Users fill a window robot's 40 ml detergent tank through a hole that this closure seals, also when the tank stands on edge. Heights count from the top of the tank's lid. The lid is 1.2 mm thick and has a 36 mm hole with two opposite notches, 10.8 mm wide, that reach out to a diameter of 39.4. Stops 2.2 mm deep under the lid allow a quarter turn. A foam gasket on the lid, 40.4 to 52.4 mm across and 1.5 thick, seals when squeezed to 1.0. The housing round it has a 46.8 mm opening, with its outer face at 3.0, and nothing may stand above that. The tank's floor lies at -11.8. Air must get in as the pump draws, through an 8 mm welded membrane on polypropylene. It is opened by hand, without tools; 20,000 a year.

The membrane is welded on, so the cap is polypropylene like its carrier, and PP also stands detergent. A quarter-turn bayonet suits the notches. Two lugs, 10 mm wide, reach 38.8 mm across, pass the notches and turn under the lid. Their tops slope down by 0.8 mm over the half that leads as the cap is turned clockwise to close, so they slide in under the edge and draw the cap down; the other half is flat and holds it there.

The flange is 46 mm across with its underside at 1.0, which squeezes the gasket by 0.5 mm. Its top at 2.9 stays 0.1 mm below the housing.

With no room for a grip outside, I hollow the plug to a 1.3 mm wall and floor and stand a 3 mm bar across it for two fingers. A 1 mm hole in the floor, 9 mm off centre and so beside the bar, lets air in through the membrane. The gap between flange and lugs needs two side slides in the mould.

The part in CadQuery (millimetres):

```python
"""Tank cap. The top of the tank's lid lies at Z = 38."""

import math
import cadquery as cq

WALL = 2
C_TOP_Z = 41
TANK_TOP_Z = 36.8
FILLER_D, CAP_D, CAP_Z, CAP_WALL, CAP_BAR, VENT_AT = 36, 46, 32.4, 1.3, 3, (0, 9)
BAYONET_W = 10
BAYONET_OUT = 1.4
BAYONET_T = 2.2
BAYONET_RAMP = 0.8


def lean(height, angle):
    return abs(height) * math.tan(math.radians(angle))


def make_tank_cap():
    """A quarter turn by its bar draws the flange down on the gasket; open, it lifts out freely."""
    plug, seat, top, catch = FILLER_D / 2 - 0.2, C_TOP_Z - WALL, C_TOP_Z - 0.1, TANK_TOP_Z - 0.02
    floor = CAP_Z + CAP_WALL
    depth = top - floor

    half = BAYONET_W / 2
    lug = (
        cq.Workplane("XZ")
        .polyline([
            (-half, catch - BAYONET_T),
            (half, catch - BAYONET_T),
            (half, catch - BAYONET_RAMP),
            (0, catch),
            (-half, catch),
        ])
        .close()
        .extrude(-FILLER_D)
    )
    reach = cq.Workplane("XY", origin=(0, 0, CAP_Z)).circle(FILLER_D / 2 + BAYONET_OUT).extrude(seat - CAP_Z)
    lugs = lug.union(lug.rotate((0, 0, 0), (0, 0, 1), 180)).intersect(reach)

    body = (
        cq.Workplane("XZ")
        .polyline([
            (0, CAP_Z),
            (plug - 0.6, CAP_Z),
            (plug - 0.08, CAP_Z + 0.6),
            (plug, seat),
            (CAP_D / 2, seat),
            (CAP_D / 2, top - 0.5),
            (CAP_D / 2 - 0.5, top),
            (0, top),
        ])
        .close()
        .revolve(360, (0, 0, 0), (0, 1, 0))
    )

    pocket_r = plug - CAP_WALL
    pocket = cq.Workplane(
        obj=cq.Solid.makeCone(pocket_r - lean(depth, 1), pocket_r, depth, pnt=cq.Vector(0, 0, floor))
    )
    # finger bar
    bar = cq.Workplane("XY", origin=(0, 0, floor)).rect(2 * plug - CAP_WALL, CAP_BAR).extrude(depth, taper=1)
    vent = cq.Workplane("XY", origin=(0, 0, CAP_Z)).center(*VENT_AT).circle(0.5).extrude(CAP_WALL)

    return body.union(lugs).cut(pocket).union(bar).cut(vent)


result = make_tank_cap()
```
